A 12 mm half-shaft releases a breaker's closing spring when it turns 24°. Design the lever by which solenoid and hand control turn it.

Datum: the half-shaft's axis, and the inner face of a 4 mm steel plate that the shaft passes through; depths count outward from there.
- The shaft has a flat on top, 3.5 mm above its axis, from depth 6.5 to 52. Two M4 threads go down through the flat, square to the axis and through it, at depths 12.5 and 46. A clip 18.5 mm across ends at depth 5.4.
- The solenoid's 5 mm pin pushes up at 24 mm beside the axis, depth 20, with up to 120 N.
- An 8 mm stud, parallel to the shaft, pushes up at 27 mm, from depth 38.5 outward. If the shaft is barred, it may press with 410 N.
- The plate has a window, 10.5 to 26 mm from the axis, whose edges are to end the turn at 0 and 24°.

One per breaker, 600 a year.

Both pushers come from below on the same side, so one flat plate over both is enough. It is laser-cut from 4 mm S355, zinc-plated, and needs no bend.

The plate covers depths 7 to 52, clear of the clip, and reaches 38 mm out, past the stud's far side. A tab 12 mm wide runs on through the plate's window and meets its edges at both ends of the turn, so no separate stop is needed.

Two M4 screws hold it on the flat. A push from below tries to lift it off, pivoting on the flat's far edge 4.8 mm behind the axis; the plate runs on to 6 mm there so that this edge is covered. At 410 N the screws hold 410 x 32 / 4.8 = 2.7 kN, nearly all of it on the outer one, which is still within its preload. The plate itself bends most along the screws. If only the half round the outer one carries, 18 mm wide without its hole, that is 410 x 27 / 48 mm³ = 230 N/mm², against the 355 at which the steel yields.

The model, in OpenSCAD:

```openscad
// Closing paddle.

$fn = 96;

CLEAR_4 = 4.5;  // clearance hole
PLATE_IN = 32;
PADDLE_T = 4;
PADDLE_Y = [39, 84];
PADDLE_SCREW_Y = [44.5, 78];
PADDLE_TAB = [12, 24];
BLADE_X = [-6, 38];
HEEL_R = 1;
TIP_R = 2;
eps = 0.01;

near = PADDLE_Y[0];
far = PADDLE_Y[1];

module blade() {
    hull()
        for (y = [near, far]) {
            inward = y == near ? 1 : -1;
            translate([BLADE_X[0] + HEEL_R, y + inward * HEEL_R]) circle(r = HEEL_R);
            translate([BLADE_X[1] - TIP_R, y + inward * TIP_R]) circle(r = TIP_R);
        }
}

module tab() {
    translate([PADDLE_TAB[0], PLATE_IN])
        square([PADDLE_TAB[1] - PADDLE_TAB[0], near - PLATE_IN + eps]);
}

// In the flat: x runs out from the half-shaft's axis, and z = 0 is the underside, which lies on the shaft's flat.
// y is the depth plus 32: the inner face of the steel plate is at y = PLATE_IN.
module paddle() {
    linear_extrude(height = PADDLE_T)
        difference() {
            union() {
                blade();
                tab();
            }
            for (y = PADDLE_SCREW_Y)
                translate([0, y]) circle(d = CLEAR_4);
        }
}

paddle();
```
